So that a benchtop incubator cannot tip forward, a chain ties it to the wall through a bracket at each upper rear corner, which makes 6,000 brackets a year. Each sits on the flat back of the cabinet over two M4 threads, one 33 mm above and one 33 mm below its middle and 16 mm in from the cabinet's side, beyond which it may not project; it may stand up to 125 mm out from the back. Take the largest pull a user puts on the door, 50 N, as acting straight back on one bracket while the other chain is slack, in a room of up to 80 % humidity.

At 6,000 a year, a small strip with four bends and two holes suits a progressive die. Galvanised DX51D needs no coating afterwards.

The strip is bent into a hat, 20 mm wide and 30 mm deep. The chain passes behind its crown through an opening of about 40 x 28 mm. The hat also keeps the cabinet's upper back 30 mm from the wall, so air can move there.

Treated as a plain beam between its screws, it sees 50 x 66/4 = 825 N mm. On 20 x 1.5²/6 = 7.5 mm³ that is 110 MPa, which this steel carries without yielding. In 1 mm sheet it would be 248 MPa, with no sure margin to yield.

The 4.8 mm holes lie 7 mm clear of the bends, so bending doesn't distort them and the screw heads sit flat. With a width of 20 mm, the bracket ends 6 mm inside the cabinet's side.

The part in FreeCAD (millimetres):

```python
"""Wall bracket. A chain through it ties the cabinet to the wall."""

import FreeCAD as App
import Part
from FreeCAD import Vector

PLATE = 1.5
CLEAR = 4.8
BRACKET_PITCH = 66
BRACKET_OUT = 30
WIDTH = 20


def edges_at(shape, places):
    """Edges across the width of the strip, by the y and z of their corners."""
    middles = [Vector(0, y, z) for y, z in places]
    return [e for e in shape.Edges if any(e.CenterOfMass.distanceToPoint(m) < 0.001 for m in middles)]


foot, crown, leg, end = PLATE / 2, BRACKET_OUT - PLATE / 2, 21, BRACKET_PITCH / 2 + 10
h = PLATE / 2

# Sheet whose middle follows a path, bent at an inside radius of one thickness.
outline = [
    (foot - h, -end),
    (foot + h, -end),
    (foot + h, -leg - h),
    (crown + h, -leg - h),
    (crown + h, leg + h),
    (foot + h, leg + h),
    (foot + h, end),
    (foot - h, end),
    (foot - h, leg - h),
    (crown - h, leg - h),
    (crown - h, -leg + h),
    (foot - h, -leg + h),
]
points = [Vector(-WIDTH / 2, y, z) for y, z in outline]
section = Part.Face(Part.makePolygon(points + points[:1]))
bracket = section.extrude(Vector(WIDTH, 0, 0))

inside = [(y, side * z) for y, z in ((foot + h, leg + h), (crown - h, leg - h)) for side in (-1, 1)]
outside = [(y, side * z) for y, z in ((foot - h, leg - h), (crown + h, leg + h)) for side in (-1, 1)]
bracket = bracket.makeFillet(PLATE, edges_at(bracket, inside))
bracket = bracket.makeFillet(2 * PLATE, edges_at(bracket, outside))

for side in (-1, 1):
    hole = Part.makeCylinder(CLEAR / 2, 8, Vector(0, -4, side * BRACKET_PITCH / 2), Vector(0, 1, 0))
    bracket = bracket.cut(hole)

result = bracket
Part.show(result)
```
